Cables and an air hose rise through the middle of a robot's turning waist, and need a smooth, grease-tight way past the gear there; 200 a year. The tube hangs from a 5 mm steel plate on top of the turning deck, which will be cut and welded to suit it. From the deck's top, going down, it passes a 106 mm cast hole and a greased gear room, and must come out below a 130 mm hole in the fixed base, whose lower edge is 131 mm down. Eighteen leads and hoses up to 11 mm thick are held above it on a 68 mm circle, and the lower end twists against them through 135° each way.

The outermost leads reach 34 + 5.5 = 39.5 mm from the axis, and the cast hole allows 53. A stock tube of 100 × 2 mm fits between: its 96 mm bore leaves 8.5 mm beside the thickest lead, and 3 mm remain to the deck. In the base's hole it turns with 15 mm all round.

The tube carries only itself, so 2 mm is enough, and it welds well to the plate. Mild steel, sawn to length, needs no other work. Tube and plate are zinc plated together after welding.

It is 150 mm long. The upper end stops 1 mm below the plate's top, which leaves a step for the weld. The lower end hangs 15 mm below the base's hole, so the leads leave it clear of that edge. A bought clip-on strip covers the sawn edge there, because the leads bend over it at every turn.

The model, in CadQuery:

```python
"""Cable tube. z is the height above the underside of the robot's base; the deck's top lies at z = 466."""

import cadquery as cq

CABLE_TUBE_D = 100
CABLE_TUBE_WALL = 2
CABLE_TUBE_Z = (320, 470)

result = (
    cq.Workplane("XY", origin=(0, 0, CABLE_TUBE_Z[0]))
    .circle(CABLE_TUBE_D / 2)
    .circle(CABLE_TUBE_D / 2 - CABLE_TUBE_WALL)
    .extrude(CABLE_TUBE_Z[1] - CABLE_TUBE_Z[0])
)
```
